- Job: add the throws of two discs and pass them to one drive link, in a spring-driven switch mechanism.
- Datum: lower disc's axis, x to the right, z up. Upper disc's axis: (0, 128).
- Each disc carries a 7.94 mm pin, with 5.7 mm between disc and pin head. Earthed, the pins stand at (19.9, −48) and (19.9, 176). Each disc in turn swings its pin 45° about its own axis, to x −19.9, the upper one first.
- Drive link's pin, 7.94 mm: at (−26.1, 64) when earthed.
- Fixed bushes of 22 mm stand on both disc axes, in the beam's own layer.
- Load: the spring gives a disc 1,540 N × 0.019 m ≈ 29 N m. That is 29 / 0.048 ≈ 600 N at each end and 1,200 N at the link, if the shaft sticks.
- 45° in about 15 ms; 1,000 operations; greased, indoors.
- 2,400 a year.

A straight beam would sweep through both bushes, so this one is bowed. Its middle runs 46 mm to the left of the line through the disc pins, where the drive link's joint has to be. With 22 mm of width it passes the bushes by 4 mm when earthed, its closest position.

The two pins are 224.1 mm apart when earthed but up to 229.2 mm during a throw. One end therefore has a round hole and the other a slot, which lets the pin run 7 mm outward and 1 mm inward.

At the middle joint 600 N × 112 mm gives 67 N m. The 22 by 5 mm section, less a 10 mm hole, has 365 mm³: about 184 MPa before any shock. Hardened 42CrMo4 leaves a margin for the sudden throw and keeps the slot's edges from wearing.

The outline is laser-cut from 5 mm plate. The two 10 mm holes are ground after hardening to take pressed bronze bushes.

CAD program (CadQuery, mm):

```python
"""Ring beam. Its origin is the lower disc's pin, at (19.9, -48) from the brief's datum when earthed; x runs up to the upper disc's pin, y to the left."""

from math import atan2, degrees, dist, radians, sin
import cadquery as cq

THROW = 45
MAIN_Z, EARTH_Z = 891, 1019
DISC_T = 5
OUTPUT_R = 52
OUTPUT_ANGLE = 270 + THROW / 2
BEAM_BOW = 46


def heading(a, b):
    return degrees(atan2(b[1] - a[1], b[0] - a[0]))


def band(points, wide):
    """A strap with round ends through the points."""
    strap = cq.Workplane("XY")
    for a, b in zip(points, points[1:]):
        strap = strap.union(
            cq.Workplane("XY", origin=((a[0] + b[0]) / 2, (a[1] + b[1]) / 2, 0))
            .slot2D(dist(a, b) + wide, wide, heading(a, b))
            .extrude(DISC_T)
        )
    return strap


PIVOT_HOLE = 8
PIVOT_BUSH = 10

long = EARTH_Z - MAIN_Z - 2 * OUTPUT_R * sin(radians(OUTPUT_ANGLE))
apex_along = long / 2

beam = band([(0, 0), (20, BEAM_BOW), (long - 18, BEAM_BOW), (long + 2, 0)], 22)
beam = beam.cut(
    cq.Workplane("XY")
    .pushPoints([(0, 0), (apex_along, BEAM_BOW)])
    .circle(PIVOT_BUSH / 2)
    .extrude(DISC_T)
)
beam = beam.union(band([(long - 1, 0), (long + 7, 0)], 20))
beam = beam.cut(band([(long - 1, 0), (long + 7, 0)], PIVOT_HOLE + 0.1))

result = beam
```
